A stepper motor's rotor has two toothed cores with a ring magnet between them. Each core is 9.8 mm long: 27 of these sheets and a closing one.

- 200 steps a turn with two phases, so 50 teeth.
- Stator bore 11 mm, air gap 0.06 mm; the outside is ground after assembly.
- Shaft: bearing seats of 4.0 mm, which the core must pass freely, then knurl crests of 4.08 mm, which must hold it without a key against 19.6 mN m.
- One core stands half a tooth out of step with the other. The press must be able to hold each core at its angle, within 0.3 degrees, without touching the teeth.
- A plastic spacer of 5.8 mm outside diameter bears on the core's outer end, round the shaft.
- The sheets must hold together as a core before pressing.
- 2.7 million a year.

Fifty teeth at 7.2 degrees go round a 10.88 mm circle. Each is 2.8 degrees wide at the tip and 3.8 at the root, and 0.32 mm deep. These are the sizes after grinding. A sheet punched at 10.88 mm would have no stock for that, and each 0.01 mm ground off all round would widen the air gap by a sixth. So its outside is punched 0.1 mm larger, at 10.98 mm, with the teeth's flanks run on straight, and 0.05 mm is ground off all round. A progressive die cuts them in 0.35 mm electrical steel, with slim punches, since the gaps narrow to 0.3 mm at the root. The volume pays for such a die.

The centre hole is 4.02 mm. It slips over the 4.0 mm seats and is nominally 0.06 mm tight on the crests, which replaces a key.

For the angle, two 1 mm holes lie opposite each other on a 7.2 mm circle and take pins of the press. With the pins for one core square to those for the other, the cores stand 90 degrees apart. That is 12.5 teeth, so identical sheets give the half-tooth offset.

Four half-sheared pegs lie on the same circle, at 45 degrees to the holes, and grip the next sheet's pits by 0.02 mm. The circle leaves about 1 mm of steel both to the centre hole and to the tooth roots, and clears the spacer.

The part in build123d (millimetres):

```python
"""Rotor lamination."""

import functools
import math
from build123d import *

SHEET = 0.35
LOCK_D = 1  # half-sheared interlocks
LOCK_H = 0.2
LOCK_GRIP = 0.02  # the die's button, which sizes the peg, is this much wider than the punch, which sizes the pit
ROTOR_LOCKS = 4
ROTOR_LOCK_R = 3.6
INDEX_D = 1  # two holes through each core, between the interlocks, for the taper pins of the press that clock it
ROTOR_TEETH = 50
BORE_D = 11
AIR_GAP = 0.06
GRIND = 0.05  # stock all round, ground off once the rotor is assembled
TOOTH_DEPTH = 0.32
TOOTH_TIP = 2.8  # degrees of arc, after grinding
TOOTH_ROOT = 3.8
CORE_HOLE_D = 4.02  # passes the bearing seats and is pressed on the knurl
TOOTH_ANGLE = 360 / ROTOR_TEETH
ROTOR_D = BORE_D - 2 * AIR_GAP  # after grinding
PUNCHED_D = ROTOR_D + 2 * GRIND
PUNCHED_TIP = TOOTH_TIP - (TOOTH_ROOT - TOOTH_TIP) * GRIND / TOOTH_DEPTH  # the flanks run on through the stock
ON_BASE = (Align.CENTER, Align.CENTER, Align.MIN)


def polar(r, degrees):
    return r * math.cos(math.radians(degrees)), r * math.sin(math.radians(degrees))


def tooth_gap(middle, tip_r, root_r):
    """The four corners of the gap between two teeth."""
    mouth, floor = (TOOTH_ANGLE - PUNCHED_TIP) / 2, (TOOTH_ANGLE - TOOTH_ROOT) / 2
    return [polar(tip_r, middle - mouth), polar(root_r, middle - floor), polar(root_r, middle + floor), polar(tip_r, middle + mouth)]


@functools.cache
def rotor_outline():
    with BuildSketch(mode=Mode.PRIVATE) as outline:
        with BuildLine():
            for k in range(ROTOR_TEETH):
                middle = k * TOOTH_ANGLE
                CenterArc((0, 0), PUNCHED_D / 2, middle - PUNCHED_TIP / 2, PUNCHED_TIP)
                Polyline(*tooth_gap(middle + TOOTH_ANGLE / 2, PUNCHED_D / 2, ROTOR_D / 2 - TOOTH_DEPTH))
        make_face()
        Circle(CORE_HOLE_D / 2, mode=Mode.SUBTRACT)
        with Locations(*INDEX_PLACES):
            Circle(INDEX_D / 2, mode=Mode.SUBTRACT)
    return outline.sketch


INDEX_PLACES = [(ROTOR_LOCK_R, 0), (-ROTOR_LOCK_R, 0)]
ROTOR_LOCK_PLACES = [polar(ROTOR_LOCK_R, (k + 0.5) * 360 / ROTOR_LOCKS) for k in range(ROTOR_LOCKS)]
outline = rotor_outline()
locks = ROTOR_LOCK_PLACES
end = False

with BuildPart() as sheet:
    extrude(outline, amount=SHEET)
    with Locations(*locks):
        Cylinder(LOCK_D / 2, SHEET if end else LOCK_H, align=ON_BASE, mode=Mode.SUBTRACT)
        if not end:
            with Locations((0, 0, SHEET)):
                Cylinder((LOCK_D + LOCK_GRIP) / 2, LOCK_H, align=ON_BASE)

result = sheet.part
```
